Two slim rods keep an air cylinder's tool plate from turning; 3,000 are needed a year. Take z = 0 at the end fixed to the plate and measure along the rod.

- Plate: a 5.05 mm socket 2.5 mm deep. An M3 screw enters the rod by 8 mm. It is run in snug before the rod goes into its bush, and tightened to 0.9 N m once the plate is fixed to the cylinder, when the free end is shut inside.
- Bush: 5 mm bore, 10 mm long, greased, in moist air. At full stroke it covers 99.05 to 109.05 mm, and up to 1.35 mm more as the bumper gives. Retracted, it begins at 9.05 mm, or at 7.7 mm as the bumper gives. The rod should fill it throughout.
- A mounting screw's tip may stand at 118.6 mm when the cylinder is retracted.
- The free end is fed into the bush by hand.
- Load: 5.7 N across the rod from twist, with no more than 2 degrees of turn at 17.5 mm radius. A push on the tool may bend it with an estimated 1.7 N m at the bush.

The length lies between two limits: beyond 110.4 mm to fill the bush, and short of 118.6 mm to miss the screw. At 112 mm, the full diameter still reaches 111.4 mm after a 0.6 mm chamfer that finds the bush.

The rod is 4.97 mm thick, which leaves 0.03 mm to run in the bush. Over about 104 mm to the bush's middle, 5.7 N bends it 0.37 mm, or 1.2 degrees. The estimated 1.7 N m gives 141 MPa, below the 190 MPa yield of stainless steel 303. The steel resists moist air without plating, so the ground surface can run directly in the bush.

The plate end is tapped M3 for 9 mm and has only a 0.1 mm chamfer, to keep its bearing face wide. Flats for a spanner would spoil the running surface or, beside the plate, thin the wall round the thread, so a socket for a 2.5 mm key is broached into the free end. It holds the rod while its screw is run in snug. At the final 0.9 N m the key no longer reaches, and friction may not hold the rod: at a coefficient of 0.15, each newton of clamping force turns it with 0.31 N mm through the thread, and the plate holds it with 0.30 N mm. So tighten it with the cylinder retracted, where the bush is close enough to line the rod up within the play of its socket, and grip the rod in the 4.5 mm gap between plate and cylinder, in soft jaws no more than 4 mm thick. This length never enters the bush.

CAD program (FreeCAD, mm):

```python
"""Guide rod. Here z = 0 is the free end and the plate end lies on z = GUIDE_L, the other way round from the brief."""

import math
import FreeCAD as App
import Part
from FreeCAD import Vector

BREAK = 0.2  # chamfer of outlines, hole mouths and thin lands
PLAY = 0.03  # comes off each shaft that runs or is piloted
DRILL_POINT = 140
M3 = (3, 0.5, 2.5, 3.2)
GUIDE_D = 5
GUIDE_L = 112
GUIDE_TAP_DEPTH, GUIDE_DRILL_DEPTH = 9, 11
GUIDE_LEAD, GUIDE_BREAK = 0.6, 0.1  # at the free end and at the end that bears on the plate
GUIDE_KEY, GUIDE_KEY_DEPTH = 2.55, 2.5  # socket in the free end: a 2.5 mm key holds the rod against its screw
GUIDE_PILOT_D, GUIDE_PILOT_DEPTH = 2.6, 3  # pilot and chip room of the broach


def point_length(d):
    """Length of a drill's point."""
    return d / 2 / math.tan(math.radians(DRILL_POINT / 2))


def round_piece(points):
    """The round piece about z from its (radius, height) corners."""
    corners = [Vector(r, 0, z) for r, z in points]
    half = Part.Face(Part.makePolygon(corners + corners[:1]))
    return half.revolve(Vector(0, 0, 0), Vector(0, 0, 1), 360)


def stepped_hole(*steps, mouth=BREAK, pointed=False):
    """What a hole of (diameter, depth) steps takes out below z = 0, with a chamfered mouth and, if pointed, the drill's cone."""
    points, top = [(0, 0)], 0
    if mouth:
        points, top = [(0, 0), (steps[0][0] / 2 + mouth, 0)], mouth
    for d, depth in steps:
        points += [(d / 2, -top), (d / 2, -depth)]
        top = depth
    points.append((0, -top - (point_length(steps[-1][0]) if pointed else 0)))
    return round_piece(points)


radius = (GUIDE_D - PLAY) / 2
rod = round_piece([
    (0, 0),
    (radius - GUIDE_LEAD, 0),
    (radius, GUIDE_LEAD),
    (radius, GUIDE_L - GUIDE_BREAK),
    (radius - GUIDE_BREAK, GUIDE_L),
    (0, GUIDE_L),
])

tapped = stepped_hole((M3[0], GUIDE_TAP_DEPTH), (M3[2], GUIDE_DRILL_DEPTH), mouth=GUIDE_BREAK, pointed=True)
rod = rod.cut(tapped.translated(Vector(0, 0, GUIDE_L)))

pilot = stepped_hole((GUIDE_PILOT_D, GUIDE_PILOT_DEPTH), pointed=True)
rod = rod.cut(pilot.rotated(Vector(0, 0, 0), Vector(1, 0, 0), 180))

key_r = GUIDE_KEY / 2 / math.cos(math.radians(30))
corners = [Vector(key_r * math.cos(math.radians(60 * i)), key_r * math.sin(math.radians(60 * i)), 0) for i in range(6)]
socket = Part.Face(Part.makePolygon(corners + corners[:1])).extrude(Vector(0, 0, GUIDE_KEY_DEPTH))
rod = rod.cut(socket)

result = rod
Part.show(result)
```
